A satellite receiver stands on a thin mast above a drone's deck, away from the motor currents. This piece fixes the mast to the deck. Origin: the deck's top face, at the centre of the lead's hole.

- Deck: 2 mm aluminium, with an 11 mm hole for the lead and M3 threads at y = ±11.
- Mast: tube 7 mm outside and 5 mm inside, leaning 28 degrees from upright toward +x. Its axis passes through the origin and its lower end sits 3 mm up that axis. It is bonded in.
- The receiver's thin lead comes down inside the mast and through the deck. It must not chafe on the hole's edge.
- Load: about 50 g at the top, 125 mm up the axis, with 5 g of shock: 0.3 N m.
- A screwdriver must reach both screws with the mast in place.
- Outdoors. One per drone, 100 a year.

The lean makes this awkward to machine and easy to print, so it is PA12 from the powder bed.

A base 30 mm across and 7 mm thick carries a 15 mm boss tilted 28 degrees. The boss gives the mast a socket 19 mm deep with a 7.3 mm bore, which leaves room for adhesive. At 0.3 N m the boss sees about 1 MPa, so the socket's depth is there for the bond and for holding the angle.

A 5 mm passage carries on from the mast's bore to the underside. There a 10.5 mm spigot reaches 2.5 mm down, through the 2 mm deck. It centres the foot and lines the metal edge, so the lead touches only plastic.

The screws sit on the y axis, square to the lean. Their button heads, 5.7 mm across, clear the boss by about 1.2 mm and a driver comes straight down on them.

The model, in CadQuery:

```python
"""Mast foot. Its spigot lines the lead's hole in the deck."""

import math
import cadquery as cq

CLEAR = {3: 3.4, 4: 4.5, 5: 5.5}
PLATE = 2
MAST_LEAN = 28
MAST_D = 7
MAST_WALL = 1
MAST_FOOT_T = 7
MAST_HOLE, MAST_FOOT_SCREWS = 11, [(0, -11), (0, 11)]
MAST_WAY = cq.Vector(math.sin(math.radians(MAST_LEAN)), 0, math.cos(math.radians(MAST_LEAN)))


def mast_rod(start, d, length):
    plane = cq.Plane(origin=MAST_WAY * start, normal=MAST_WAY)
    return cq.Workplane(plane).circle(d / 2).extrude(length)


foot = (
    cq.Workplane("XY")
    .circle(30 / 2)
    .extrude(MAST_FOOT_T)
    .pushPoints(MAST_FOOT_SCREWS)
    .circle(CLEAR[3] / 2)
    .cutThruAll()
)
spigot = cq.Workplane("XY").circle((MAST_HOLE - 0.5) / 2).extrude(-(PLATE + 0.5))

result = (
    foot.union(mast_rod(4, 15, 18))
    .union(spigot)
    .cut(mast_rod(3, MAST_D + 0.3, 30))
    .cut(mast_rod(-6, MAST_D - 2 * MAST_WALL, 30))
)
```
